Design the piece that carries the fixed contacts of a 3150 A interrupter and passes their current up into a tube 120 mm outside and 96 mm inside. Heights count upward from the face that takes the main contact: a 140 mm flange with a 107.9 mm pilot 4 mm high and six M6 screws on a 126 mm circle. The arcing pin's 52 mm flange bears at 73 mm, with a 16 mm pilot 10 mm long and four M6 screws on a 38 mm circle. The tube seats at 89 mm. A field shield 160 mm across screws on from below with an M146 x 2 thread, up to 20 mm. A 78 mm nozzle rises about 35 mm past the face, and hot gas from its 21 mm throat must pass on into the tube. Make 900 a year.

The seat has to conduct, stay light and be weldable to the tube, so it is turned from 6061-T6 bar. The seats for main contact and arcing pin are cut in one chucking, because both must meet moving contacts on the same axis. Its contact faces are silvered after welding.

Its body is a cup with a 96 mm bore that clears the nozzle. Above the shield the wall is at least 22 mm thick, or 8150 mm², so 3150 A makes only 0.4 A/mm².

A 16 mm web across the top takes the pin's screws. Eight 20 mm holes in it let the gas through. Together they open 2500 mm², seven times the throat, so they don't choke the blast. A socket 5 mm deep centres the tube for welding.

Below the shoulder is the M146 x 2 thread. Above it the outside continues the shield's 160 mm, then draws in to 140 mm with 10 mm radii, to keep the electric field even.

The model, in build123d:

```python
"""Contact seat. The face that takes the main contact lies at z = 20, so each z is 20 more than the height in the brief."""

from math import cos, radians, sin
from build123d import *

Z = Vector(0, 0, 1)
ON_BASE = (Align.CENTER, Align.CENTER, Align.MIN)
CUT = Mode.SUBTRACT


def polar(r, angle, about=(0, 0)):
    return about[0] + r * cos(radians(angle)), about[1] + r * sin(radians(angle))


def circle_of(d, count, start=0, about=(0, 0)):
    return [polar(d / 2, start + k * 360 / count, about) for k in range(count)]


def level(points, z):
    return [(*p, z) for p in points]


SLIP = 0.2
PITCH = {3: 0.5, 4: 0.7, 5: 0.8, 6: 1, 8: 1.25, 10: 1.5, 12: 1.75, 16: 2, 20: 2.5}
TUBE_D = 120
TUBE_BORE = 96
TUBE_SOCKET = 5
PILOT_L = 4
SEAT_FACE = 20
SEAT_WEB = 93
SEAT_WEB_T = 16
FINGER_PILOT = 108
SHIELD_THREAD = 146
SHIELD_SEAT = (24, 40)
SHIELD_D = 160
JOINT_TAP = 13
FINGER_FLANGE_D = 140
PIN_PILOT = (16, 10)
EXHAUST_D = 20
EXHAUSTS = circle_of(74, 8, 22.5)
FINGER_SCREWS = circle_of(126, 6, 30)
ARC_PIN_SCREWS = circle_of(38, 4)


def outline(points, plane=Plane.XY):
    """A closed outline; a third number rounds that corner."""
    with BuildSketch(plane) as sketch:
        Polygon(*[p[:2] for p in points], align=None)
        for u, v, radius in [p for p in points if len(p) == 3]:
            fillet(sketch.vertices().sort_by_distance((u, v, 0))[0], radius)
    return sketch.sketch


def turn(profile, mode=Mode.ADD):
    """Revolves a profile of (radius, z) about z."""
    revolve(outline(profile, Plane.XZ), Axis.Z, mode=mode)


def boss(d, length, places=((0, 0, 0),), along=Z, mode=Mode.ADD):
    with Locations(*[Plane(Vector(*p), z_dir=along).location for p in places]):
        Cylinder(d / 2, length, align=ON_BASE, mode=mode)


def bore(d, length, places=((0, 0, 0),), along=Z):
    boss(d, length, places, along, CUT)


def drill(d, depth, places=((0, 0, 0),), along=Z):
    """Blind holes that end in the drill's point."""
    with BuildPart() as tool:
        turn([(0, 0), (d / 2, 0), (d / 2, depth), (0, depth + 0.3 * d)])
    with Locations(*[Plane(Vector(*p), z_dir=along).location for p in places]):
        add(tool.part, mode=CUT)


def tap(m, depth, places=((0, 0, 0),), along=Z, pitch=None):
    """Blind tapped holes, drilled three pitches deeper than the thread."""
    pitch = pitch or PITCH[m]
    drill(round(m - pitch, 1), depth + 3 * pitch, places, along)
    bore(m, depth, places, along)


def relief(d, pitch, shoulder, way, inside=False):
    """The groove in which a thread ends, two pitches wide from its shoulder toward way."""
    floor, crest = (d + 0.5, d - 2 * pitch) if inside else (d - 1.5 * pitch, d)
    groove(floor, crest, shoulder, shoulder + way * 2 * pitch)


def groove(d0, d1, z0, z1):
    turn([(d0 / 2, z0), (d1 / 2, z0), (d1 / 2, z1), (d0 / 2, z1)], CUT)


web, top, hole = SEAT_WEB + SEAT_WEB_T, SEAT_WEB + SEAT_WEB_T + TUBE_SOCKET, PIN_PILOT[0] / 2
socket, inside, (start, shoulder) = (TUBE_D + SLIP) / 2, TUBE_BORE / 2, SHIELD_SEAT
pilot, floor, flange = FINGER_PILOT / 2, SEAT_FACE + PILOT_L + 1, FINGER_FLANGE_D / 2
with BuildPart() as part:
    turn([(pilot, SEAT_FACE), (flange, SEAT_FACE), (SHIELD_THREAD / 2, start), (SHIELD_THREAD / 2, shoulder), (SHIELD_D / 2, shoulder),
          (SHIELD_D / 2, 50, 10), (70, 66, 10), (70, top, 3), (socket, top), (socket, web), (hole, web), (hole, SEAT_WEB),
          (inside, SEAT_WEB), (inside, floor), (pilot, floor)])
    relief(SHIELD_THREAD, 2, shoulder, -1)
    bore(EXHAUST_D, SEAT_WEB_T, level(EXHAUSTS, SEAT_WEB))
    bore(6, SEAT_WEB_T, level(ARC_PIN_SCREWS, SEAT_WEB))
    tap(6, JOINT_TAP, level(FINGER_SCREWS, SEAT_FACE))

result = part.part
```
